We need the cover for a small toy quadcopter's electronics; it also gives the toy its face. Datum: floor, centre of the rotor square; x forward, y left, z up; mm.

It goes on straight from above, by hand. The frame offers two pegs along y at x 0, z 17.3: 1.6 across, tips at y ±21.8, tops ramped. Under each, a 1.2 wide corbel reaches y ±20.15. Two bridges, tops at z 18.3, lie at x ±24.1 to ±25.5, clear within y ±3.9.

Keep off the four duct lips: radius 18.3 round (±23, ±23), top z 21.5. Cover a board reaching x -22.5 to 23.6 and y ±19.8, top z 19.3, with screw heads to 20.5, solder tails to 20.8 near (±3, ±13) and an antenna to 25 on the centre line. Lamps at its nose and tail must show.

A finger may press anywhere on top with 10 N. Indoor use. 300,000 a year.

The pegs hold the canopy down, and the bridges hold it up. Each side tab has a 1.8 mm hole whose lower edge bears under the peg. Four legs, 1 mm square at the foot, take a central press at 2.5 N each; a press far out to one side also brings that tab down on its peg. The lamps shine out between them.

I choose ABS, injection moulded with a 1 mm wall, stiff as a roof yet able to spring at the tabs. Each tab must open 1.5 mm to pass its peg. Inside it, a bevelled guide 2.2 mm wide and 0.3 mm deep lands on the peg's ramp, leads it to the hole and clears the corbel by 0.15 mm. The holes lie across the mould's opening, so two slides pierce them.

The plan is hollowed to 18.7 mm round each rotor, 0.4 mm off the lips. A raised spine and cockpit give the antenna its height. The nose vents are grooves 0.4 mm deep, with the wall thickened behind them.

CAD program (build123d, mm):

```python
"""Canopy."""

import functools
import math
from build123d import *

DRAFT = 0.7
ON_FLOOR = (Align.CENTER, Align.CENTER, Align.MIN)
PITCH = 46
ARM = PITCH / 2
RIM_Z = 21.5
RIB_Z = 18.3
PEG_D, PEG_Y, PEG_Z = 1.6, 21.8, 17.3
SHELL = 1  # thick enough for ABS to fill
CANOPY_HOLLOW_R, HOLLOW_EDGE_R, TAB_Y, TAB_Z, TAB_R, TAB_HOLE_D = 18.7, 0.3, 21, 15.7, 0.5, 1.8
TAB_BEVEL, GUIDE_W, GUIDE_DEPTH = 0.45, 2.2, 0.3  # inside each tab a bevelled guide lands on the peg's ramp and leads it to the hole
TAB_HOLE_Z = PEG_Z + (TAB_HOLE_D - PEG_D) / 2  # the hole's lower edge bears on the peg
NOSE_X, TAIL_X, WING_Z, PANEL_DEPTH = 25.9, -29.3, 23.4, 0.5
PANEL_Z = WING_Z - PANEL_DEPTH
CANOPY_PLAN = [(NOSE_X, 0), (25.6, 1.8), (24.4, 4.8), (10, TAB_Y), (-10, TAB_Y), (-25.2, 4.8), (-27, 2.4), (TAIL_X + 0.3, 2.2), (TAIL_X, 0)]
DECK_ROWS = [(-31, 24.5, (2.2, 24.2), (7, 22.2)), (-27, 25.2, (2.2, 24.9), (7, PANEL_Z)), (-8, 25.7, (3.6, 25.3), (8, PANEL_Z)),
             (2, 25.9, (4.2, 25.6), (9.4, PANEL_Z)), (9, 25.7, (4.4, 25.3), (9.6, PANEL_Z)), (10.4, 25.3, (4.2, 24.8), (9.6, 22.8)),
             (16.5, 24.9, (2.6, 24.4), (8.6, 22)), (21.5, 24.1, (2.2, 23.6), (8, 21.2)), (27, 22.6, (2, 22.2), (7.6, 20.2))]
SPINE_ROWS = [(TAIL_X - 1, 26.5, (1, 26.3), (3.6, 23)), (-14.5, 27.6, (1.4, 27.3), (6, 23)), (1.5, 28.7, (1.8, 28.3), (7, 23))]
COCKPIT_ROWS = [(-3, 27.6, (1.8, 27.2), (6.6, 23)), (3, 28.2, (2.4, 27.7), (7.8, 23)), (8, 28, (2.8, 27.4), (8.2, 23)),
                (12.5, 26.9, (2.5, 26.3), (7, 23)), (15.5, 25.8, (1.8, 25.4), (5.2, 23)), (17.5, 24.9, (1.3, 24.6), (3.6, 23))]
SPINE_PLAN = [(0.8, 1.6), (-0.8, 4.3), (-8, 3.9), (TAIL_X - 0.5, 2.1)]
COCKPIT_PLAN = [(-2.5, 4.4), (4, 5.1), (8.5, 5.1), (13, 3.7), (16.3, 1.6)]
COCKPIT_X = 16.7
COCKPIT_FLANK = [(1, 2, 27.6), (6.5, 2.4, 27.5), (6.5, 5, 25.3)]  # three points of its flat side
PLATE = [(4, 5.2), (2.1, 8.9), (-7.6, 7.8), (-10.4, 5.3), (-7.5, 4.1)], [(4, 5.2, 26.2), (2.1, 8.9, 24), (-10.4, 5.3, 25)]
FIN = [(2.2, 2), (-0.6, 4.5), (-7.6, 4.3), (0.4, 1.6)], [(2.2, 2, 28.4), (-0.6, 4.5, 26.3), (-8.2, 4.3, 25.7)]
PANEL_EDGE = [(-7, 19.3), (-2, 17.5), (2, 15.4), (3.5, 12.8), (2.6, 10), (0, 8), (-1.5, 7)]
PANEL_BEVEL = 0.7
DIMPLES, DIMPLE_R, DIMPLE_DEPTH, PIP_R = [(5.2, 28.1), (-14.6, 27.5)], 1.2, 0.3, 0.35
VENT_X, VENT_PITCH, VENT_W, VENT_HALF, VENT_SWEEP, VENT_DEPTH, VENTS = 19.6, 1.15, 0.65, 1.8, 1.3, 0.4, 4
GUTTER_W = 0.4
CHEEK_X, CHEEK_Z = 20, 20.6
REST_X, REST_Y, REST_W = 24.4, 3.3, 1  # four legs stand on the end bridges, and the lamps shine out between them


def lean(height):
    """How far a drafted face leans over that height."""
    return height * math.tan(math.radians(DRAFT))


def roof(x, ridge, corners, ease, wall, foot, crease=False):
    """A section across the canopy: from the ridge out through the corners, each eased over that share of its sides, and down to foot.
    crease: the ridge stays sharp."""
    half = [Vector(y - 0.45 * wall, z - wall) for y, z in corners]
    line = [Vector(-p.X, p.Y) for p in half[::-1]] + [Vector(0, ridge - wall)] + half
    with BuildSketch(Plane.YZ.offset(x)) as section:
        with BuildLine():
            start = line[0]
            for before, corner, after in zip(line, line[1:], line[2:]):
                reach = (ease / 5 if crease and not corner.X else ease) * min((before - corner).length, (after - corner).length)
                enter, leave = (corner + (p - corner).normalized() * reach for p in (before, after))
                Line(start, enter)
                Bezier(enter, corner, leave)
                start = leave
            Polyline(start, line[-1], (line[-1].X, foot), (line[0].X, foot), line[0])
        make_face()
    return section.sketch


@functools.cache
def deck(wall, foot):
    """Nose, wings and tail deck as one wide roof."""
    with BuildPart() as part:
        loft([roof(x, ridge, [shoulder, crease, (TAB_Y + 2, crease[1])], 0.25, wall, foot, True) for x, ridge, shoulder, crease in DECK_ROWS], ruled=True)
    return part.part


def through(points):
    """The plane through three points, facing up."""
    a, b, c = (Vector(p) for p in points)
    normal = (b - a).cross(c - a)
    return Plane(a, z_dir=normal * normal.Z)


def facet(plan, top, wall):
    """A raised flat facet on the canopy's left side."""
    with BuildPart() as part:
        with BuildSketch(Plane.XY.offset(PANEL_Z - 2)):
            Polygon(*plan, align=None)
            offset(amount=0.15 - wall, kind=Kind.INTERSECTION)
        extrude(amount=8, dir=(0, 0, 1), taper=0 if wall else 2)
        split(bisect_by=through(top).offset(-wall), keep=Keep.BOTTOM)
    return part.part


def wing_frame(z, spread):
    """Plan of the band that runs round the sunken panel of the left wing."""
    with BuildSketch(Plane.XY.offset(z)) as plan:
        with BuildLine():
            edge = Spline(*[(x - spread, y - spread * (y - PANEL_EDGE[3][1]) / 6) for x, y in PANEL_EDGE])
            Polyline(edge @ 1, (11, PANEL_EDGE[-1][1]), (11, TAB_Y + 1), (PANEL_EDGE[0][0], TAB_Y + 1), edge @ 0)
        make_face()
    return plan.sketch


def cockpit_plan(z, spread):
    """Plan of the cockpit: two curved sides and a blunt nose."""
    half = [(x + spread * (x > COCKPIT_X - 1), y + spread * (1 - 0.5 * (x > COCKPIT_X - 1))) for x, y in COCKPIT_PLAN]
    with BuildSketch(Plane.XY.offset(z)) as plan:
        with BuildLine():
            left = Spline(*half)
            right = Spline(*[(x, -y) for x, y in half])
            ThreePointArc(left @ 1, (COCKPIT_X + spread, 0), right @ 1)
            Line(left @ 0, right @ 0)
        make_face()
    return plan.sketch


@functools.cache
def canopy_form(wall):
    """The canopy's outer form, not yet trimmed; with a wall, the form of its inside."""
    with BuildPart() as side:
        loft([wing_frame(PANEL_Z - PANEL_DEPTH - wall, 2 * PANEL_BEVEL), wing_frame(WING_Z - wall, 0)])
        add(facet(*PLATE, wall))
        if not wall:
            add(facet(*FIN, wall))
    with BuildPart() as spine:
        loft([roof(x, ridge, [crown, base], 0.25, wall, PANEL_Z - 2) for x, ridge, crown, base in SPINE_ROWS])
        with BuildSketch(Plane.XY.offset(PANEL_Z - 3)):
            half = [(max(x, TAIL_X + wall + 0.1) if wall else x, y + lean(5) - wall * 0.9) for x, y in SPINE_PLAN]
            Polygon(*half, *[(x, -y) for x, y in half[::-1]], align=None)
        extrude(amount=10, taper=DRAFT, mode=Mode.INTERSECT)
    with BuildPart() as cockpit:
        loft([roof(x, ridge, [crown, base], 0.45, wall, PANEL_Z - 2.2) for x, ridge, crown, base in COCKPIT_ROWS])
        loft([cockpit_plan(PANEL_Z - 3, lean(5) - wall * 0.9), cockpit_plan(PANEL_Z + 7, -lean(5) - wall * 0.9)], mode=Mode.INTERSECT)
        for way in (1, -1):
            split(bisect_by=through([(x, way * y, z) for x, y, z in COCKPIT_FLANK]).offset(-0.8 * wall), keep=Keep.BOTTOM)
    with BuildPart() as form:
        add(deck(wall, TAB_Z - wall))
        add(spine.part)
        add(cockpit.part)
        add(side.part)
        mirror(side.part, about=Plane.XZ)
    return form.part


def chevrons():
    """The vents on the nose, in plan, between two gutters that run out at its tip."""
    with BuildSketch(Plane.XY.offset(TAB_Z)) as plan:
        with Locations(*[(VENT_X + k * VENT_PITCH, 0) for k in range(VENTS)]):
            Polygon((0, 0), (VENT_SWEEP, -VENT_HALF), (VENT_SWEEP + VENT_W, -VENT_HALF), (VENT_W, 0),
                    (VENT_SWEEP + VENT_W, VENT_HALF), (VENT_SWEEP, VENT_HALF), align=None)
        with Locations(*[(VENT_X + VENT_SWEEP, side * (VENT_HALF + GUTTER_W / 2 - 0.1)) for side in (1, -1)]):
            Rectangle(NOSE_X - VENT_X, GUTTER_W, align=(Align.MIN, Align.CENTER))
    return plan.sketch


def along_hollow(edge):
    """Whether an edge runs along the top of the canopy's rim beside a duct."""
    points = [edge @ t for t in (0, 0.5, 1)]
    return all(abs(math.hypot(abs(p.X) - ARM, abs(p.Y) - ARM) - CANOPY_HOLLOW_R) < 0.1 and p.Z > RIM_Z for p in points)


@functools.cache
def canopy_skin():
    """The outside, trimmed round the ducts, with vents and dimples."""
    with BuildPart() as vents:
        extrude(chevrons(), amount=12)
        add(deck(VENT_DEPTH, TAB_Z - 1), mode=Mode.SUBTRACT)
    with BuildPart() as outline:
        with BuildSketch(Plane.XY.offset(TAB_Z)):
            Polygon(*[(x, -y) for x, y in CANOPY_PLAN[-2:0:-1]], *CANOPY_PLAN, align=None)
        extrude(amount=15, taper=DRAFT)
        with GridLocations(PITCH, PITCH, 2, 2):
            with Locations((0, 0, TAB_Z)):
                Cone(CANOPY_HOLLOW_R - lean(7), CANOPY_HOLLOW_R + lean(8), 15, align=ON_FLOOR, mode=Mode.SUBTRACT)
    with BuildPart() as skin:
        add(canopy_form(0))
        add(outline.part, mode=Mode.INTERSECT)
        fillet([e for e in skin.edges().filter_by(Axis.X) if abs(e.center().Y) > TAB_Y - 0.5 and e.center().Z > PANEL_Z], TAB_R)
        fillet(skin.edges().filter_by(along_hollow), HOLLOW_EDGE_R)
        add(vents.part, mode=Mode.SUBTRACT)
        with Locations(*[(x, 0, z + DIMPLE_R - DIMPLE_DEPTH) for x, z in DIMPLES]):
            Sphere(DIMPLE_R, rotation=(90, 0, 0), mode=Mode.SUBTRACT)
        with Locations(*[(x, 0, z - DIMPLE_DEPTH - PIP_R / 3) for x, z in DIMPLES]):
            Sphere(PIP_R, rotation=(90, 0, 0))
    return skin.part


def between_tabs(depth, top):
    """The room between the tabs up to top, reaching depth into each."""
    face = TAB_Y - SHELL + depth
    with BuildSketch(Plane.YZ) as section:
        half = [(face + TAB_BEVEL, TAB_Z - SHELL), (face + TAB_BEVEL, TAB_Z), (face, TAB_Z + TAB_BEVEL), (face - lean(top - TAB_Z), top)]
        Polygon(*half, *[(-y, z) for y, z in half[::-1]], align=None)
    return section.sketch


@functools.cache
def canopy_room():
    """The inside: between the tabs, less the nose's cheeks and the legs that stand on the frame's end bridges."""
    with BuildPart() as cheeks:
        with Locations((ARM, ARM, CHEEK_Z), (ARM, -ARM, CHEEK_Z)):
            Cone(CANOPY_HOLLOW_R + SHELL, CANOPY_HOLLOW_R + SHELL + lean(5), 5, align=ON_FLOOR)
        with BuildSketch(Plane.XZ):
            Polygon((CHEEK_X, CHEEK_Z), (PITCH, CHEEK_Z), (PITCH, CHEEK_Z + 5), (CHEEK_X - 3, CHEEK_Z + 5), align=None)
        extrude(amount=ARM, both=True, mode=Mode.INTERSECT)
    with BuildPart() as backing:  # keeps the wall whole under the vents
        with Locations((NOSE_X, 0, RIB_Z)):
            Box(2 * (NOSE_X - VENT_X) + SHELL, 2 * REST_Y, 10, align=ON_FLOOR)
        add(deck(SHELL + VENT_DEPTH - 0.1, TAB_Z - 1), mode=Mode.SUBTRACT)
    with BuildPart() as room:
        add(canopy_form(SHELL))
        add(backing.part, mode=Mode.SUBTRACT)
        extrude(between_tabs(0, TAB_Z + 15), amount=PITCH, both=True, mode=Mode.INTERSECT)
        extrude(between_tabs(GUIDE_DEPTH, TAB_HOLE_Z), amount=GUIDE_W / 2, both=True)
        add(cheeks.part, mode=Mode.SUBTRACT)
        with BuildSketch(Plane.XY.offset(RIB_Z)):
            with GridLocations(2 * REST_X, 2 * REST_Y, 2, 2):
                Rectangle(REST_W, REST_W)
        extrude(amount=10, taper=-DRAFT, mode=Mode.SUBTRACT)
    return room.part


@functools.cache
def make_canopy():
    with BuildPart() as canopy:
        add(canopy_skin())
        add(canopy_room(), mode=Mode.SUBTRACT)
        with BuildSketch(Plane.XZ):
            with Locations((0, TAB_HOLE_Z)):
                Circle(TAB_HOLE_D / 2)
        extrude(amount=PEG_Y, both=True, mode=Mode.SUBTRACT)
    return canopy.part


result = make_canopy()
```
